- Holds one corner of a drone's battery tray on a landing leg.
- The leg is a 16 mm carbon tube, leaning 20 degrees outward, and mustn't be drilled.
- Datum: the point on the leg's axis 1.5 mm above the tray's underside.
- Tray: level, 3 mm thick, with 2.7 mm holes 13 mm inboard of the datum and 6 mm to each side.
- A half-round cap closes on the leg's outer side, from the datum to 11 mm down the axis. Its 2.7 mm holes are 11 mm to each side, half way down.
- Load: 18 N downward, a quarter of battery and payload at 2 g.
- The fitter must be able to slide it to level the tray.
- 1,200 a year.

With no hole allowed in the leg, this has to hold by friction. Two M2.5 screws at 0.25 N m pull with roughly 500 N each. Even at a friction of 0.1, the two halves grip the tube with about 200 N against 18, and the piece slides freely until they are tightened.

It is the inner half of a collar, 19 mm across and up to 11 mm long, milled from 6061-T6. Its face stops 0.2 mm short of the leg's axis so that the screws can close it. The lugs are tapped right through.

A tongue as wide as the collar runs inboard under the tray. Its top is cut at 20 degrees to the collar, so it lies level; its underside stays square to the leg. That leaves about 6 mm of depth at the two M2.5 threads for the tray's screws.

CAD program (FreeCAD, mm):

```python
"""Tray clamp."""

import math
import FreeCAD as App
import Part
from FreeCAD import Vector

M25 = 2.5
CLAMP_GAP = 0.4  # between the two sides of every tube clamp
LEG_D = 16
LEAN = 20
COLLAR_D = 19
LUG_Y = 11
LUG_D = 5
LUG_BACK = 6
TRAY_CLAMP_L, SHELF_DROP = 11, 1.5  # the shelf lies under the collar's top
TONGUE_END, TONGUE_R = -18, 3
TRAY_SCREW_X, TRAY_SCREW_Y = -13, 6  # from the leg's axis, along the tray
SEAM = CLAMP_GAP / 2
LEVEL = App.Placement(Vector(0, 0, 0), App.Rotation(Vector(0, 1, 0), LEAN))  # the horizontal, for a piece on a leg
REACH = 30  # beyond the part on every side


def both_sides(points):
    return [(x, side * y) for x, y in points for side in (1, -1)]


TRAY_LUG_Z = -TRAY_CLAMP_L / 2
TONGUE_Z = TRAY_LUG_Z + LUG_D / 2


def tongue_outline():
    y = COLLAR_D / 2
    x_arc = TONGUE_END + TONGUE_R
    y_arc = y - TONGUE_R
    d = TONGUE_R * math.sqrt(0.5)

    def p(px, py):
        return Vector(px, py, TONGUE_Z)

    return Part.Wire([
        Part.LineSegment(p(-SEAM, -y), p(-SEAM, y)).toShape(),
        Part.LineSegment(p(-SEAM, y), p(x_arc, y)).toShape(),
        Part.Arc(p(x_arc, y), p(x_arc - d, y_arc + d), p(TONGUE_END, y_arc)).toShape(),
        Part.LineSegment(p(TONGUE_END, y_arc), p(TONGUE_END, -y_arc)).toShape(),
        Part.Arc(p(TONGUE_END, -y_arc), p(x_arc - d, -y_arc - d), p(x_arc, -y)).toShape(),
        Part.LineSegment(p(x_arc, -y), p(-SEAM, -y)).toShape(),
    ])


def lug_outline():
    r = LUG_D / 2

    def p(py, pz):
        return Vector(-LUG_BACK, py, TRAY_LUG_Z + pz)

    return Part.Wire([
        Part.LineSegment(p(-LUG_Y, -r), p(LUG_Y, -r)).toShape(),
        Part.Arc(p(LUG_Y, -r), p(LUG_Y + r, 0), p(LUG_Y, r)).toShape(),
        Part.LineSegment(p(LUG_Y, r), p(-LUG_Y, r)).toShape(),
        Part.Arc(p(-LUG_Y, r), p(-LUG_Y - r, 0), p(-LUG_Y, -r)).toShape(),
    ])


collar = Part.makeCylinder(COLLAR_D / 2, TRAY_CLAMP_L, Vector(0, 0, -TRAY_CLAMP_L))
collar = collar.cut(Part.makeBox(REACH, 2 * REACH, 2 * REACH, Vector(-SEAM, -REACH, -REACH)))
tongue = Part.Face(tongue_outline()).extrude(Vector(0, 0, COLLAR_D))
lugs = Part.Face(lug_outline()).extrude(Vector(LUG_BACK - SEAM, 0, 0))
clamp = collar.multiFuse([tongue, lugs]).removeSplitter()

above_shelf = Part.makeBox(2 * REACH, 2 * REACH, REACH, Vector(-REACH, -REACH, -SHELF_DROP))
clamp = clamp.cut(above_shelf.transformed(LEVEL.toMatrix()))

clamp = clamp.cut(Part.makeCylinder(LEG_D / 2, 2 * REACH, Vector(0, 0, -REACH)))
for y in (LUG_Y, -LUG_Y):
    clamp = clamp.cut(Part.makeCylinder(M25 / 2, 2 * REACH, Vector(-REACH, y, TRAY_LUG_Z), Vector(1, 0, 0)))
for x, y in both_sides([(TRAY_SCREW_X, TRAY_SCREW_Y)]):
    hole = Part.makeCylinder(M25 / 2, 2 * REACH, Vector(x, y, -REACH))
    clamp = clamp.cut(hole.transformed(LEVEL.toMatrix()))

result = clamp.removeSplitter()
Part.show(result)
```
